We need the front piece below the deck of a pipetting robot. It must leave room for a hand: the hood's handle, just above, has a pocket 152 mm wide, 28 mm deep and open downward, with 3 mm walls and its grip 31 mm above the deck's underside.

Positions are right/back/down in mm from the middle of the front, level with the deck's underside. The deck begins 40 back and is 508 wide. The floor is 491 wide and its top is 42 down; its front edge is 5 back, with 4.5 mm holes at ±150/20. The side cheeks begin 55 back; their outline is 540 wide and reaches 48 down, with 38 mm corners. Pillars of 14 mm stand at 0/56 and ±141/56.

A 5 mm lamp shows at 218/0/22. A reed switch, 23 x 7 x 6 mm, at 261/39 must sit within 6 mm of a magnet at 264.5/30, 1.5 mm above the datum. The hood rests at ±264.5/42, with up to 40 N from a hand. Shut, it holds a lit UV-C lamp, 250 back and 331 above the datum.

Wiped daily with ethanol. 300 a year; hard moulds cannot be paid back.

This is a large, curved, visible shell, and 300 a year cannot pay for a hard mould. I choose vacuum-cast polyurethane, painted. Its soft mould also holds the brass inserts during the pour.

The outline continues the cheeks: 540 mm wide with 38 mm corners. The piece is 52 mm deep, which leaves a 3 mm seam. The shell's walls are 4 mm, and 3.5 mm under the deck, so the resin cures evenly there.

The finger recess matches the handle's 152 mm width. It is 25 mm high and 28 mm deep, and open at the top, so fingers go in below and reach up to the grip. Its rear edges are rounded by 8 mm for wiping.

The recess is no deeper than the handle's pocket, because the handle's rear wall ends 31 back. A recess of 35 mm would reach 4 mm behind it, and through that slot the UV-C lamp in the shut hood would shine straight onto the fingers. At 28 mm, the ledge lies under all 3 mm of that wall. The hood stands 1.5 mm above the ledge, and through this gap the lamp's rays come only 1.5 x (250 - 31) / (331 - 1.5) = 1 mm under the wall, so its direct light does not reach the fingers.

The top ledge runs 6 mm under the deck's front edge and stops 3 mm short of the pillars. Level throughout, it would touch the deck, with no room for paint or the casting's tolerance, so its top is 0.5 mm lower from 39 back, out to 255 on either side. The reed switch is glued beneath it, 5.5 mm from the magnet. The hood lands almost over the side walls. If these stood on nothing, the push would twist the front wall and ledge out from the lugs. Their torsion constant is about 90 x 4³ / 3 = 1920 mm⁴, the resin's shear modulus about 800 N/mm². With 20 N a side, 40 mm behind the front wall, the 100 mm from lug to side wall would twist by 20 x 40 x 100 / (800 x 1920) = 0.052 rad. The hood would sink by 2 mm, more than the 1.5 mm that it stands clear of the cheeks. So each side wall has a rib at 42 back, 4 mm thick and 14 mm high, that stands on the floor between 230 and 245 from the middle. The hood lands 19.5 mm outside the rib's foot, which still twists the 38 mm of side wall in front of the rib. With a torsion constant of about 50 x 4³ / 3 = 1070 mm⁴, that is 20 x 19.5 x 38 / (800 x 1070) = 0.017 rad, and the hood sinks by only 0.3 mm.

Two lugs stand on the floor, each with an M4 insert. They are solid, 14 mm thick, so the front before them may sink and need filling before it is painted, as may the sides at the ribs. Paint and resin must still be tested with ethanol, and the paint also with UV-C, which falls on the ledge in front of the deck.

The model, in build123d:

```python
"""Bezel. The origin lies on the bench under the middle of the front, with z upward; the brief's datum is at z = 88."""

import math
from build123d import *


class Record:
    """Holds named values."""


def Guide(*values):
    g = Record()
    g.length, g.width, g.rail_h, g.pitch, g.hole, g.head, g.sink, g.height, g.gap, g.block_w, g.block_l, g.along, g.across, g.thread, g.deep = values
    return g


def Motor(*values):
    m = Record()
    m.side, m.length, m.pitch, m.thread, m.deep, m.shaft, m.reach, m.pilot = values
    return m


def Screws(*values):
    s = Record()
    s.kind, s.d, s.length, s.way, s.seats = values
    return s


UP, DOWN, LEFT, RIGHT, FRONT, BACK = (0, 0, 1), (0, 0, -1), (-1, 0, 0), (1, 0, 0), (0, -1, 0), (0, 1, 0)
BOTH = (-1, 1)
CUT = Mode.SUBTRACT
STANDING = (Align.CENTER, Align.CENTER, Align.MIN)
HALF, DEPTH, HEIGHT, CORNER, SKIN = 270, 630, 450, 38, 4
BELLY_Z, FLOOR_Z, LEDGE_Z, DECK_Z = 40, (43, 46), 88, 96
BEZEL_Y = 52
WALL_Y = 418
FRAME_HALF = 249
FLOOR_HALF = 245.5
DECK_HALF = 254
DECK_Y = 40
PANEL, SHEET = 2, 1.5
GRIP_HALF, GRIP_Z, GRIP_R = 76, (63, 168), 14
LAMP_AT = (218, 66)
PILLAR_X = 236
PILLARS = [(s * PILLAR_X, y) for s in BOTH for y in (83, 245, 407, 605)] + [(x, 56) for x in (-141, 0, 141)]
CHEEK_LUGS, BEZEL_LUGS, LUG_TOP = (120, 520), [(s * 150, 20) for s in BOTH], 60
CHEEK_BOSSES = [(450, 285), (450, 345)]
OPENING_HALF = 224
SILL_Z = 121
UPRIGHT_X = (OPENING_HALF + FRAME_HALF) / 2
X_BEAM_Y = (480, 490)
SBS = (127.76, 85.48)
NEST = (128.4, 86.2)
NEST_PITCH = 97.5
RAIL_Y0 = 107
RAIL_H = 10
SPINE_HALF = 5
SIDE_RAIL_W = 13
NEST_YS = [RAIL_Y0 + (k + 0.5) * NEST_PITCH for k in range(3)]
TAB_YS = [RAIL_Y0 + k * NEST_PITCH for k in range(4)]
WARE_X, SIDE_RAIL_X = SPINE_HALF + SBS[0] / 2, SPINE_HALF + NEST[0]
WARE_YS = [y - (NEST[1] - SBS[1]) / 2 for y in NEST_YS]  # two clips press the ware against the middle rail and the front tabs
CLIP_PAD = (31, 37)
CLIP_POCKET = 4.25
CLIP_Z = 3.5
CLIP_HOLE = 4
CLIP_RISE = CLIP_POCKET + NEST[0] - SBS[0]
POST, POST_PITCH = (17, 6.5), 11

X_GUIDE = Guide(444, 20, 17.5, 60, 6, 9.5, 8.5, 30, 4.6, 44, 92.2, 50, 32, 5, 6)
Y_GUIDE = Guide(340, 15, 10, 40, 3.5, 6, 4.5, 16, 4, 32, 58.8, 25, 25, 3, 4)
Z_GUIDE = Guide(118, 9, 6.5, 20, 3.5, 6, 3.5, 10, 2, 20, 39.9, 16, 15, 3, 3)

X_MOTOR, Y_MOTOR = Motor(56.4, 56, 47.14, 5.1, 5, 6.35, 21, 38.1), Motor(42.3, 34, 31, 3, 4.5, 5, 24, 22)  # NEMA 23, NEMA 17
Z_MOTOR, PUMP_MOTOR = Motor(42.3, 34, 31, 3, 4.5, 8, 100, 22), Motor(28, 32, 23, 2.5, 2.5, 5, 43, 22)  # NEMA 17, NEMA 11
Y_TRAVEL = (-264, 1)
Z_TRAVEL = (-72, 2.5)
BELT_PITCH = 2
X_TEETH = 50
Y_TEETH = 20
X_PULLEYS, X_BELT_Y, X_BELT_Z, X_RAIL_Z = (-202, 188), 468.5, 154, 197
Y_PULLEYS, Y_BELT_X, Y_BELT_Z, Y_RAIL_Z = (76, 520), -5.4, 234, 198
X_PITCH_R, Y_PITCH_R = [teeth * BELT_PITCH / math.tau for teeth in (X_TEETH, Y_TEETH)]
JAW_TOP = 0.2
JAW_SCREW_Z = -5
CAP_SCREW_Y = 7.2
CAP_T = 2
IDLER_PLATE_AT, IDLER_PITCH = (192, 150), 50
IDLER_PLATE_T = 5
ARM_X = -100.5
ARM_T = 25
ARM_Z = (177, 254)
WEB = 6
ARM_COVER_X = (-13.5, ARM_T + SHEET)
X_PLATE_Y, X_BLOCK_X = (440, 450), -33
LOOP_Y = 560
SADDLE_H = 13
SADDLE_PITCH = 20
ARM_SADDLE = (212, 210)
TIP_X, TIP_Y = -170, 383
PLATE_X = (47.5, 53.5)
PLATE_Z = (178, 330)
BRACKET_T = 6
HEAD_X = (-30, 116)
HEAD_Y = (-38, 29)
HEAD_SCREW_Z = 287
SLIDE_X, SLIDE_HALF, SLIDE_WALL, SHELF_Z, INSULATOR_Z, Z_BLOCK_Z, Z_RAIL_Z = (-25, 37.5), 15, 5.5, (313, 321), (244, 266), 293, 258
Z_SCREW_X = 25
PUMP_X = -11
FLANGE_T = 6
GLAND_T = 2.2
HEEL_TOP = 276
FLANGE_Z = INSULATOR_Z[1] + FLANGE_T
BRIDGE_X, BRIDGE_Y, BRIDGE_Z = 96, (-24, -9), 293
LEVEL_AT = (3, 283)
LEVEL_HOLES = [(-23, -34), (17, -34), (4, 34)]
SPACER = 8
HOOD_BAR_Z = 438
PIVOT = Vector(0, 422, 443)
OPEN_ANGLE = 90
HINGE_X = 201
LEAF_T = 3
LEAF_Y = (374, 406)
LEAF_Z = HOOD_BAR_Z - LEAF_T
BRACKET_X = 155.5
UV_Y = 250
UV_HALF = 144.2
HOOD = Pos(PIVOT) * Rot(X=-OPEN_ANGLE) * Pos(-PIVOT)
STRUT_X = 247
STRUT_FOOT = Vector(0, 408, 380)
STRUT_L = 365
STRUT_SLOPE = 43
STUD_RISE = 7
DISC_T = 5
STRUT_WAY = Vector(0, -1, 0).rotate(Axis.X, -STRUT_SLOPE)
STRUT_HEAD = STRUT_FOOT + STRUT_WAY * STRUT_L
DISC_AT = (HOOD.inverse() * Pos(STRUT_HEAD)).position
DISC_HOLES = [Vector(24, 0).rotate(Axis.Z, a) for a in (90, 210, 330)]
MAIN_AT = (-110, 340)
STANDOFF = 10
MAIN_HOLES = [(x, s * 50) for x in (-80, 0, 80) for s in BOTH]
SUPPLY_AT = (110, 170)
FAN_AT = (90, 375)
BALLAST_AT = (-60, 200)
RING_T, TOOTHED_T = 0.8, {3: 0.4, 4: 0.5}  # ring terminals, and the serrated washers that bite through paint and anodising
FAN_HOLES = [(s * 29, s * 29) for s in BOTH]
DUCT = 110
LOOP_CLIP = (4.2, 1)
CLIP_REACH = 9
LOOP_CLIPS = [Pos(x, LOOP_Y - CLIP_REACH, z) for x, z in ((WEB / 2, ARM_Z[1]), (20, DECK_Z))]


def grid(a, b, du, dv):
    """The corners of a hole pattern du x dv about (a, b)."""
    return [(a + s * du / 2, b + t * dv / 2) for s in BOTH for t in BOTH]


def rail_holes(guide, middle):
    count = int((guide.length - 10) // guide.pitch) + 1
    return [middle + (k - (count - 1) / 2) * guide.pitch for k in range(count)]


Y_STOP = TIP_Y + Y_TRAVEL[0] - Y_GUIDE.block_l / 2
Y_RAIL_Y = Y_STOP + Y_GUIDE.length / 2
X_RUN_Z, Y_RUN_Z = X_BELT_Z + X_PITCH_R, Y_BELT_Z + Y_PITCH_R
Y_RUN_X = ARM_X + Y_BELT_X - TIP_X
PLATE_MID, SLIDE_FACE = sum(PLATE_X) / 2, SLIDE_X[1] - SLIDE_WALL
REAR_CLIPS = [Pos(s * WARE_X + sum(CLIP_PAD) / 2, y + SBS[1] / 2 + CLIP_RISE, DECK_Z + CLIP_Z) * Rot(Z=180) for s in BOTH for y in WARE_YS]
POSTS = [place * Pos(CLIP_HOLE, -POST[1] / 2, -CLIP_Z) for place in REAR_CLIPS]
CAP, BUTTON, SUNK = "ISO4762", "ISO7380", "ISO10642"
CAP_HEAD = {2.5: 4.5, 3: 5.5, 4: 7, 5: 8.5}

SCREWS = {
    "Deck screw": Screws(SUNK, 3, 16, UP, [(x, y, DECK_Z) for x, y in PILLARS]),
    "Floor screw": Screws(BUTTON, 3, 10, DOWN, [(x, y, FLOOR_Z[0]) for x, y in PILLARS]),
    "Shell screw": Screws(BUTTON, 4, 10, DOWN, [(x, y, FLOOR_Z[0]) for x, y in BEZEL_LUGS + [(s * PILLAR_X, y) for s in BOTH for y in CHEEK_LUGS]]),
    "Sill screw": Screws(CAP, 5, 25, UP, [(x, y, SILL_Z - 7.5) for x, y in ((-150, 468), (0, 434), (150, 468))]),
    "Upright screw": Screws(CAP, 5, 25, DOWN, [(x, y, DECK_Z + 10) for x, y in grid(0, 446, 2 * UPRIGHT_X, 32)]),
    "Beam screw": Screws(CAP, 5, 20, BACK, [(x, X_BEAM_Y[1], z) for x, z in grid(0, 170, 2 * UPRIGHT_X, 64) + [(x, 108.5) for x in (-120, 0, 120)]]),
    "Hinge bar screw": Screws(CAP, 5, 25, RIGHT, [(FRAME_HALF - 5, y, 427) for y in (429, 446)]),
    "Lug screw": Screws(CAP, 5, 16, LEFT, [(OPENING_HALF, y, STRUT_FOOT.Z) for y in (436, 462)]),
    "Cheek screw": Screws(CAP, 5, 25, LEFT, [(OPENING_HALF + 10, y, z) for y, z in CHEEK_BOSSES]),
    "Wall screw": Screws(BUTTON, 3, 8, FRONT, [(x, WALL_Y - TOOTHED_T[3], z) for x, z in grid(0, 362.5, 2 * UPRIGHT_X + 2, 91)]),
    "Top screw": Screws(BUTTON, 3, 8, UP, [(x, y, HEIGHT + TOOTHED_T[3]) for x, y in grid(0, 507, 330, 150)]),
    "Back screw": Screws(BUTTON, 3, 10, BACK, [(x, DEPTH, LEDGE_Z + 4) for x in (-200, 0, 200)]),
    "Rail screw": Screws(SUNK, 3, 16, UP, [(s * (SIDE_RAIL_X + SIDE_RAIL_W / 2), y, DECK_Z + RAIL_H) for s in (-1, 0, 1) for y in TAB_YS]),
    "Post screw": Screws(CAP, 3, 14, DOWN, [(post.position.X + s * POST_PITCH / 2, post.position.Y, LEDGE_Z) for post in POSTS for s in BOTH]),
    "Deck clip screw": Screws(BUTTON, 3, 8, UP, [LOOP_CLIPS[1].position + (0, 0, 2 * LOOP_CLIP[1])]),
    "Deck earth screw": Screws(CAP, 4, 8, UP, [(200, 560, DECK_Z + TOOTHED_T[4] + RING_T)]),
    "Frame earth screw": Screws(CAP, 4, 20, BACK, [(UPRIGHT_X, X_BEAM_Y[1] + TOOTHED_T[4] + RING_T, 185)]),
    "X rail screw": Screws(CAP, 5, 16, FRONT, [(x, X_BEAM_Y[0] - X_GUIDE.rail_h + X_GUIDE.sink, X_RAIL_Z) for x in rail_holes(X_GUIDE, 0)]),
    "X motor screw": Screws(CAP, 4, 12, BACK, [(x, X_BEAM_Y[1] + X_MOTOR.deep, z) for x, z in grid(X_PULLEYS[0], X_BELT_Z, X_MOTOR.pitch, X_MOTOR.pitch)]),
    "Idler plate screw": Screws(CAP, 4, 12, BACK, [(x, X_BEAM_Y[1] + IDLER_PLATE_T, z) for x, z in grid(*IDLER_PLATE_AT, IDLER_PITCH, IDLER_PITCH)]),
    "Supply screw": Screws(BUTTON, 3, 6, BACK, [(x, DEPTH, z) for x, z in grid(*SUPPLY_AT, 77, 105)]),
    "Ballast screw": Screws(BUTTON, 3, 6, BACK, [(BALLAST_AT[0] + s * 40, DEPTH, BALLAST_AT[1]) for s in BOTH]),
    "Fan screw": Screws(CAP, 4, 40, BACK, [(FAN_AT[0] + x, DEPTH, FAN_AT[1] + z) for x, z in FAN_HOLES]),
    "Duct screw": Screws(BUTTON, 4, 8, BACK, [(x, DEPTH, z) for x, z in grid(*FAN_AT, DUCT + 16, 88)]),
    "Guard screw": Screws(BUTTON, 4, 8, BACK, [(x, DEPTH, z) for x, z in ((112, 299), (220, 228), (220, 364))]),
    "Board screw": Screws(BUTTON, 3, 6, FRONT, [(MAIN_AT[0] + x, DEPTH - STANDOFF - 1.6, MAIN_AT[1] + z) for x, z in MAIN_HOLES]),
    # on the arm
    "X block screw": Screws(CAP, 5, 10, FRONT, [(x, X_PLATE_Y[1] - 5, z) for x, z in grid(X_BLOCK_X, X_RAIL_Z, X_GUIDE.along, X_GUIDE.across)]),
    "Arm screw": Screws(CAP, 5, 16, BACK, [(ARM_T / 2, X_PLATE_Y[1] - 5.5, z) for z in (185, 212)]),
    "X jaw screw": Screws(CAP, 3, 16, FRONT, [(X_BLOCK_X + s * 7.5, X_PLATE_Y[0], X_RUN_Z + JAW_SCREW_Z) for s in BOTH]),
    "X clamp screw": Screws(BUTTON, 3, 8, UP, [(X_BLOCK_X + s * 3.2, X_BELT_Y - CAP_SCREW_Y, X_RUN_Z + JAW_TOP + CAP_T) for s in BOTH]),
    "Y rail screw": Screws(CAP, 3, 12, LEFT, [(Y_GUIDE.sink - Y_GUIDE.rail_h, y, Y_RAIL_Z) for y in rail_holes(Y_GUIDE, Y_RAIL_Y)]),
    "Y motor screw": Screws(CAP, 3, 10, LEFT, [(0, y, z) for y, z in grid(Y_PULLEYS[1], Y_BELT_Z, Y_MOTOR.pitch, Y_MOTOR.pitch)]),
    "Y stop screw": Screws(CAP, 5, 10, LEFT, [(0, TIP_Y + Y_TRAVEL[1] + (Y_GUIDE.block_l + CAP_HEAD[5]) / 2, 185)]),
    "End cap screw": Screws(CAP, 3, 12, LEFT, [(-6, 76, Y_RAIL_Z + s * 10) for s in BOTH]),
    "Arm cover screw": Screws(BUTTON, 4, 8, RIGHT, [(ARM_COVER_X[1], y, 197) for y in (88, 148, 390)]),
    "Arm saddle screw": Screws(CAP, 3, 20, RIGHT, [(ARM_COVER_X[1] + SADDLE_H, ARM_SADDLE[0], ARM_SADDLE[1] + s * SADDLE_PITCH / 2) for s in BOTH]),
    "Cable clip screw": Screws(BUTTON, 3, 8, UP, [LOOP_CLIPS[0].position + (0, 0, 2 * LOOP_CLIP[1])]),
    # on the head
    "Y block screw": Screws(CAP, 3, 6, LEFT, [(PLATE_X[0] + 3.2, y, z) for y, z in grid(0, Y_RAIL_Z, Y_GUIDE.along, Y_GUIDE.across)]),
    "Y jaw screw": Screws(CAP, 3, 8, LEFT, [(PLATE_X[0] + 3.2, s * 7.5, Y_RUN_Z + JAW_SCREW_Z) for s in BOTH]),
    "Y clamp screw": Screws(BUTTON, 3, 8, UP, [(Y_RUN_X - CAP_SCREW_Y, s * 3.2, Y_RUN_Z + JAW_TOP + CAP_T) for s in BOTH]),
    "Z rail screw": Screws(CAP, 3, 8, LEFT, [(PLATE_X[0] - Z_GUIDE.rail_h + Z_GUIDE.sink, 0, z) for z in rail_holes(Z_GUIDE, Z_RAIL_Z)]),
    "Z stop screw": Screws(CAP, 3, 5, LEFT, [(PLATE_X[0], 8, Z_BLOCK_Z + Z_TRAVEL[0] - (Z_GUIDE.block_l + CAP_HEAD[3]) / 2)]),
    "Z block screw": Screws(CAP, 3, 8, LEFT, [(SLIDE_FACE, y, z) for y, z in grid(0, Z_BLOCK_Z, Z_GUIDE.across, Z_GUIDE.along)]),
    "Bracket screw": Screws(CAP, 3, 12, UP, [(PLATE_MID, s * 12, PLATE_Z[1] + BRACKET_T) for s in BOTH]),
    "Z motor screw": Screws(CAP, 3, 10, DOWN, [(x, y, PLATE_Z[1]) for x, y in grid(Z_SCREW_X, 0, Z_MOTOR.pitch, Z_MOTOR.pitch)]),
    "Z nut screw": Screws(CAP, 3, 10, UP, [(Z_SCREW_X, s * 8, SHELF_Z[1] + 3.5) for s in BOTH]),
    "Pump motor screw": Screws(CAP, 2.5, 10, DOWN, [(x, y, SHELF_Z[0]) for x, y in grid(PUMP_X, 0, PUMP_MOTOR.pitch, PUMP_MOTOR.pitch)]),
    "Insulator screw": Screws(CAP, 3, 16, RIGHT, [(SLIDE_X[1], s * 10, (INSULATOR_Z[0] + HEEL_TOP) / 2) for s in BOTH]),
    "Gland screw": Screws(CAP, 3, 16, UP, [(0, s * 7, FLANGE_Z + GLAND_T + RING_T) for s in BOTH]),
    "Level board screw": Screws(CAP, 3, 16, FRONT, [(LEVEL_AT[0] + x, -SLIDE_HALF - SPACER - 1.6, LEVEL_AT[1] + z) for x, z in LEVEL_HOLES]),
    "Bridge screw": Screws(CAP, 3, 12, LEFT, [(PLATE_X[0], -14, BRIDGE_Z + s * 8) for s in BOTH]),
    "Head saddle screw": Screws(CAP, 3, 20, RIGHT, [(BRIDGE_X + SADDLE_H, sum(BRIDGE_Y) / 2, BRIDGE_Z + s * SADDLE_PITCH / 2) for s in BOTH]),
    "Head front screw": Screws(BUTTON, 3, 8, FRONT, [(PLATE_MID, HEAD_Y[0], HEAD_SCREW_Z)]),
    "Head side screw": Screws(BUTTON, 3, 8, LEFT, [(HEAD_X[0], 22, PLATE_Z[1] + BRACKET_T / 2)]),
    # on the hood
    "Hinge screw": Screws(CAP, 4, 10, DOWN, [(x, y, LEAF_Z - 0.8) for s in BOTH for x, y in grid(s * HINGE_X, sum(LEAF_Y) / 2, 22, 19)]),
    "Lamp bracket screw": Screws(CAP, 4, 10, DOWN, [(x, y, LEAF_Z - 0.8) for s in BOTH for x, y in grid(s * BRACKET_X, sum(LEAF_Y) / 2, 36, 19)]),
    "Tray screw": Screws(BUTTON, 3, 6, DOWN, [(x, y, LEAF_Z - SHEET) for x, y in grid(0, UV_Y, 346, 24)]),
    "Lampholder screw": Screws(BUTTON, 3, 10, UP, [(s * (UV_HALF + 5), UV_Y, HOOD_BAR_Z) for s in BOTH]),
    "Disc screw": Screws(BUTTON, 4, 12, LEFT, [(STRUT_X + STUD_RISE, DISC_AT.Y + p.X, DISC_AT.Z + p.Y) for p in DISC_HOLES]),
}
MIRRORED = ("Hinge bar screw", "Lug screw", "Cheek screw", "Disc screw")  # listed for the right side, fitted on both
INSERTS = {"Shell screw": (FLOOR_Z[1] - FLOOR_Z[0], 8), "Cheek screw": (15, 12), "Disc screw": (DISC_T, 8), "Duct screw": (PANEL, 8), "Guard screw": (PANEL, 8)}


def facing(at, way, x=None):
    """A place whose z axis points along way."""
    return Location(Plane(at, x_dir=x, z_dir=way))


def seats(name):
    row = SCREWS[name]
    return [facing((s * x, y, z), (s * row.way[0], *row.way[1:])) for s in (BOTH if name in MIRRORED else [1]) for x, y, z in row.seats]


def elevation(y):
    """The sketch plane (x, z) at y; it extrudes toward the front."""
    return Plane.XZ.offset(-y)


def around(half, middle=0):
    return middle - half, middle + half


def block(x, y, z, mode=Mode.ADD):
    with Locations((min(x), min(y), min(z))):
        Box(*[max(span) - min(span) for span in (x, y, z)], align=Align.MIN, mode=mode)


def patch(u, v, radius=0, mode=Mode.ADD):
    size = abs(u[1] - u[0]), abs(v[1] - v[0])
    with Locations((sum(u) / 2, sum(v) / 2)):
        RectangleRounded(*size, radius, mode=mode) if radius else Rectangle(*size, mode=mode)


def rod(d, z0, z1, mode=Mode.ADD):
    with Locations((0, 0, z0)):
        Cylinder(d / 2, z1 - z0, align=STANDING, mode=mode)


def insert_pockets(*names):
    for name in names:
        depth, length = INSERTS[name]
        with Locations(*seats(name)):
            rod(SCREWS[name].d + 1, -depth - length, -depth, CUT)


def envelope(inset=0):
    """The housing's outline from the front."""
    patch(around(HALF - inset), (BELLY_Z + inset, HEIGHT - inset), CORNER - inset)


def scoop(grow, depth):
    """The finger recess that bezel and handle share."""
    with BuildPart() as recess:
        with BuildSketch(elevation(depth + grow)):
            patch(around(GRIP_HALF + grow), (GRIP_Z[0] - grow, GRIP_Z[1] + grow), GRIP_R + grow)
        extrude(amount=depth + grow)
        fillet(recess.faces().sort_by(Axis.Y)[-1].edges(), 8 + grow)
    return recess.part


with BuildPart() as bezel:
    with BuildSketch(elevation(BEZEL_Y)):
        envelope()
    extrude(amount=BEZEL_Y)
    split(bisect_by=Plane.XY.offset(LEDGE_Z), keep=Keep.BOTTOM)
    fillet(bezel.faces().sort_by(Axis.Y)[0].edges(), 1.5)
    with BuildSketch(elevation(BEZEL_Y)):
        envelope(SKIN)
        patch(around(FLOOR_HALF + 0.5), (0, LEDGE_Z))
        patch(around(HALF), (LEDGE_Z - SKIN, HEIGHT), mode=CUT)
    extrude(amount=BEZEL_Y - SKIN, mode=CUT)
    block(around(FLOOR_HALF), (DECK_Y + 6, BEZEL_Y), (0, LEDGE_Z), CUT)
    block(around(DECK_HALF + 1), (DECK_Y - 1, BEZEL_Y), (LEDGE_Z - 0.5, DECK_Z), CUT)  # room under the deck for paint and tolerance
    add(scoop(SKIN, 28).split(Plane.XY.offset(LEDGE_Z - 2), Keep.BOTTOM))  # no deeper than the handle's, or UV-C reaches the fingers
    add(scoop(0, 28), mode=CUT)
    for x, y in BEZEL_LUGS:
        block(around(7, x), (SKIN, y + 7), (FLOOR_Z[1], LUG_TOP))
    with BuildSketch(elevation(42 + SKIN / 2)):  # ribs that carry the side walls on the floor, in line with the hood's rests
        envelope(SKIN / 2)
        patch(around(HALF), (LUG_TOP, HEIGHT), mode=CUT)
        patch(around(HALF), (0, FLOOR_Z[1]), mode=CUT)
        patch(around(230), (0, HEIGHT), mode=CUT)
    extrude(amount=SKIN)
    insert_pockets("Shell screw")
    with Locations(facing((LAMP_AT[0], 0, LAMP_AT[1]), BACK)):
        rod(5.1, 0, SKIN, CUT)

result = bezel.part
```
